- A fixed, threaded seat for the plastic guide of a vacuum interrupter's moving stem, on the air side of the end cup.
- Datum: the cup's outer face. The cup has a 46 mm hole with a ledge 1.2 mm thick; a bellows joint lies behind it and must stay clear. The ring is brazed on with 0.1 mm of filler and must sit central.
- Guide: a tube of 33.7 mm passes through; its 50 mm flange seats on the ring's outer face.
- Four M3 x 6 screws on a 40 mm circle, at 45 degrees to the stem's key, pass 2.8 mm of flange and washer.
- The jacket's opening leaves 58 mm of room across.
- A side push tilts the guide with 10 N m; a slipped spanner twists it with 25 N m.
- The stem carries 1250 A, 50 Hz.
- 20,000 a year.

Screws can't go into the vacuum cup itself without risking a leak, so this ring gives them their own metal. It is 304L, non-magnetic round the current. A sheet blank is turned at spigot and bore in one chucking, so the guide follows the cup's axis, then drilled and tapped in a jig.

The plate is 54 across and 2.8 thick. A 45.9 spigot, 1.2 high, centres it in the cup's hole and, with the filler under the plate, stops 0.1 short of the ledge's top. The 34 bore clears the guide's tube.

The screw holes run through plate and spigot, 4 mm in all, and the screws fill 3.2 of that. 25 N m at 20 radius is about 310 N of shear on each screw. If the guide tips about its flange's edge, 10 N m pulls the farthest screw with up to about 140 N. Both are light for M3 in steel.

CAD program (FreeCAD, mm):

```python
"""Guide ring. Its spigot centres it in the end cup.

The guide's seat lies on z = 0, spigot up; the cup's outer face is at z = 2.9, beyond the filler.
"""

import math

import FreeCAD as App
import Part
from FreeCAD import Vector

BRAZE_PLAY = 0.1
CUP_T = 2
SPIGOT_D = 46
SOCKET_DEPTH = 0.8
RING_D, RING_BORE, RING_T = 54, 34, 2.8
SCREWS = 4
SCREW_CIRCLE = 40
SCREW_START = 45
SCREW_D = 3
LEDGE_T = CUP_T - SOCKET_DEPTH  # the cup's ledge under the bellows; the spigot in it is as high

height = RING_T + LEDGE_T

ring = Part.makeCylinder(RING_D / 2, RING_T)
spigot = Part.makeCylinder((SPIGOT_D - BRAZE_PLAY) / 2, height)
ring = ring.fuse(spigot).removeSplitter()

holes = [Part.makeCylinder(RING_BORE / 2, height + 2, Vector(0, 0, -1))]
for i in range(SCREWS):
    angle = math.radians(SCREW_START + i * 360 / SCREWS)
    x = SCREW_CIRCLE / 2 * math.cos(angle)
    y = SCREW_CIRCLE / 2 * math.sin(angle)
    holes.append(Part.makeCylinder(SCREW_D / 2, height + 2, Vector(x, y, -1)))

result = ring.cut(holes)
Part.show(result)
```
